At each end of a resin-cast 10 kV transformer a busbar, 10 mm thick and up to 60 mm wide, is bolted down on this contact by two M12 × 35 bolts, 40 mm apart, with 5 mm of flattened washers. Measured down from the bar's underside, the resin's surface lies at 2 mm, a live winding passes at 45 mm, and a copper strip 30 mm high and 5 mm thick, to be brazed on, stands on edge from 10 to 40 mm, parallel to the line of bolts with its near face 16 mm beside it. The joint carries 150 A, 20 kA for 1 s and a side pull of 1,100 N; 12,000 a year.

Brass conducts, brazes to copper and cuts cleanly, so the pad is turned from round bar, then milled and tapped. At 62 mm across it backs the full width of the widest bar at the middle of the joint.

The bolts reach 35 − 10 − 5 = 20 mm into the threads. These are 32 mm deep, so a bolt clamps before it bottoms even with no bar in place. The 40 mm height leaves about 2 mm of brass under the drill points, which shuts the holes against resin.

A flat rebate, 16 mm from the line of bolts and 30 mm high, seats the copper strip parallel to the holes. It also stops the pad from turning in the resin. The top 10 mm stay fully round under the bar.

A groove 5 mm wide and 2 mm deep, from 14 mm down, anchors the pad against lifting. The lower rim is rounded to 3 mm, since a sharp live edge would crowd the field.

CAD program (FreeCAD, mm):

```python
"""Primary pad."""

import math

import FreeCAD as App
import Part
from FreeCAD import Vector

PAD_D = 62
BOLT_PITCH = 40
PAD_H, PAD_EDGE, PAD_GROOVE = 40, 3, (14, 5, 2)  # groove: from the face, wide, deep
RISER_W = 30
RISER_X = 16
M12 = (12, 1.75, 10.2, 32, 35)
EDGE, DRILL_POINT = 0.5, 118


def ring(bore, outside, width):
    return Part.makeCylinder(outside / 2, width).cut(Part.makeCylinder(bore / 2, width))


def drilled(d, depth):
    """The room of a drilled hole with its point, down from z = 0."""
    point = d / 2 / math.tan(math.radians(DRILL_POINT / 2))
    hole = Part.makeCylinder(d / 2, depth, Vector(0, 0, -depth))
    return hole.fuse(Part.makeCone(0, d / 2, point, Vector(0, 0, -depth - point)))


def blind_thread(d, pitch, drill, depth, drill_depth):
    thread = Part.makeCylinder(d / 2, depth, Vector(0, 0, -depth))
    return drilled(drill, drill_depth).fuse(thread).removeSplitter()


def anchor_groove(d, start, width, depth):
    """The room of a groove that keys an insert into the resin."""
    return ring(d - 2 * depth, 2 * d, width).translated(Vector(0, 0, -start - width))


p = Part.makeCylinder(PAD_D / 2, PAD_H, Vector(0, 0, -PAD_H))
p = p.makeChamfer(EDGE, [e for e in p.Edges if abs(e.CenterOfMass.z) < 1e-4])
p = p.makeFillet(PAD_EDGE, [e for e in p.Edges if abs(e.CenterOfMass.z + PAD_H) < 1e-4])
p = p.cut(anchor_groove(PAD_D, *PAD_GROOVE))
# The rebate sets the riser in line with the holes, and keeps the pad from turning in the resin
p = p.cut(Part.makeBox(PAD_D, PAD_D, PAD_H, Vector(RISER_X, -PAD_D / 2, RISER_W - 2 * PAD_H)))
for y in (-BOLT_PITCH / 2, BOLT_PITCH / 2):
    p = p.cut(blind_thread(*M12).translated(Vector(0, y, 0)))

result = p.removeSplitter()
Part.show(result)
```
